Clad the right flank of a long machine bed. The skin's outer face is the datum plane; lengths run from the machine's front line and heights from the floor.

- Room: from 302 to 4550 long, from 130 to 1155 high.
- Uprights of 12 x 40 stand behind it, their middles 21 inboard. Their tops, at 1153, can be tapped; they are at 640, 1405, 2865, 3465, 3800 and 4420. A seventh, at 2270, is left free of screws: with the gantry at mid-travel its cover hides this one and none of the others.
- Removable hatches sit in a flat frame 13 inboard. They need an opening with corners at (510, 130), (570, 450), (3900, 780) and (4030, 130), length first.
- The rear panel ends 31 inboard of the skin.
- A gantry cover passes over the top edge with 10 mm of clearance.

Knees and trolleys will touch it. It must come off without removing anything else. One on each machine, 150 a year.

A single sheet avoids a visible joint on the longest face of the machine. In 2 mm DC01 it weighs about 45 kg, which two people can lift off.

So large a sheet needs stiff edges. The top is folded in by 30 mm; this flange rests on the uprights and takes six M5 screws from above, so the face stays free of screws and the panel draws off outward once they are out; the gantry cover leaves it only 10 mm to rise. Low button heads stay under the passing cover. The rear edge has the same 30 mm flange, which closes the corner to the rear panel.

The opening cuts away much of the panel. Its three edges are folded in 13 mm, just to the hatch frame. That hides the gap, turns the cut edges away from knees and stiffens the strip above the hatches, which is only 375 mm high at the rear. All three folds stop 16 mm short of the two upper corners, so they don't collide. The notches left there, the front edge and the lower edges are not folded, and as cut they would be too sharp for knees and for the hands that lift the panel. So 0.3 mm is brushed off every cut edge of the blank, on both faces, while it is still flat and unpainted; the program draws these edges square. Inside bend radii are 6 mm.

CAD program (CadQuery, mm):

```python
"""Side right."""

import math
import cadquery as cq

CLEARANCE = {3: 3.4, 4: 4.5, 5: 5.5, 6: 6.6, 8: 9, 12: 13.5}
SHEET, PANEL_BEND = 2, 6  # thickness; inside bend radius
SETBACK = SHEET + PANEL_BEND
CORNER_GAP = 0.2
EDGE_TRIM = 16
HALF_WIDTH, LENGTH = 1135, 4550
SKIRT_Z, DECK_Z = 130, 1155
BED_FRONT = 300
SIDE_FRONT = BED_FRONT + 2.5
SIDE_FLANGE = 30
REVEAL = 13
WINDOW = [(510, SKIRT_Z), (570, 450), (3900, 780), (4030, SKIRT_Z)]  # y, z
STANCHION = (12, 40)
STANCHION_X = HALF_WIDTH - REVEAL - SHEET - STANCHION[0] / 2
SCREWS_Y = (640, 1405, 2865, 3465, 3800, 4420)
SCREW_D, SCREW_LENGTH = 5, 10


def flange(a, b, width, trim_a=0, trim_b=0):
    """The flange that stands on the edge from a to b, with its bend."""
    a, b = cq.Vector(0, *a), cq.Vector(0, *b)
    way = (b - a).normalized()
    plane = cq.Plane(
        origin=a + way * trim_a, xDir=cq.Vector(1, 0, 0).cross(way), normal=way
    )
    outer = SETBACK * (1 - math.sqrt(0.5))
    inner = SETBACK - PANEL_BEND * math.sqrt(0.5)
    return (
        cq.Workplane(plane)
        .moveTo(0, -width)
        .lineTo(0, -SETBACK)
        .threePointArc((outer, -outer), (SETBACK, 0))
        .lineTo(SETBACK, -SHEET)
        .threePointArc((inner, -inner), (SHEET, -SETBACK))
        .lineTo(SHEET, -width)
        .close()
        .extrude((b - a).Length - trim_a - trim_b)
    )


# flat skin, up to where the bends start
window = (
    cq.Workplane("YZ")
    .polyline(WINDOW)
    .close()
    .offset2D(SETBACK, "intersection")
    .extrude(SHEET, both=True)
)
side = (
    cq.Workplane("YZ", origin=(0, SIDE_FRONT, SKIRT_Z))
    .rect(LENGTH - SETBACK - SIDE_FRONT, DECK_Z - SETBACK - SKIRT_Z, centered=False)
    .extrude(-SHEET)
    .cut(window)
)

# top and rear flanges, open at the corner where they meet
corner = cq.Workplane(
    origin=(-SETBACK, LENGTH - SETBACK, DECK_Z - SETBACK)
).box(SETBACK, SETBACK, SETBACK, centered=False)
top = flange(
    (LENGTH, DECK_Z), (SIDE_FRONT, DECK_Z), SIDE_FLANGE, trim_a=SHEET + CORNER_GAP
).cut(corner)
rear = flange(
    (LENGTH, SKIRT_Z), (LENGTH, DECK_Z), SIDE_FLANGE, trim_b=SHEET + CORNER_GAP
).cut(corner)
side = side.union(top).union(rear)

# reveals around the window
side = (
    side.union(flange(*WINDOW[1:3], REVEAL, EDGE_TRIM, EDGE_TRIM))
    .union(flange(*WINDOW[:2], REVEAL, 0, EDGE_TRIM))
    .union(flange(*WINDOW[2:], REVEAL, EDGE_TRIM, 0))
)

# screws into the stanchions
screws = (
    cq.Workplane(origin=(STANCHION_X - HALF_WIDTH, 0, DECK_Z))
    .pushPoints([(0, y) for y in SCREWS_Y])
    .circle(CLEARANCE[SCREW_D] / 2)
    .extrude(-(SCREW_LENGTH + 2))
)

result = side.cut(screws)
```
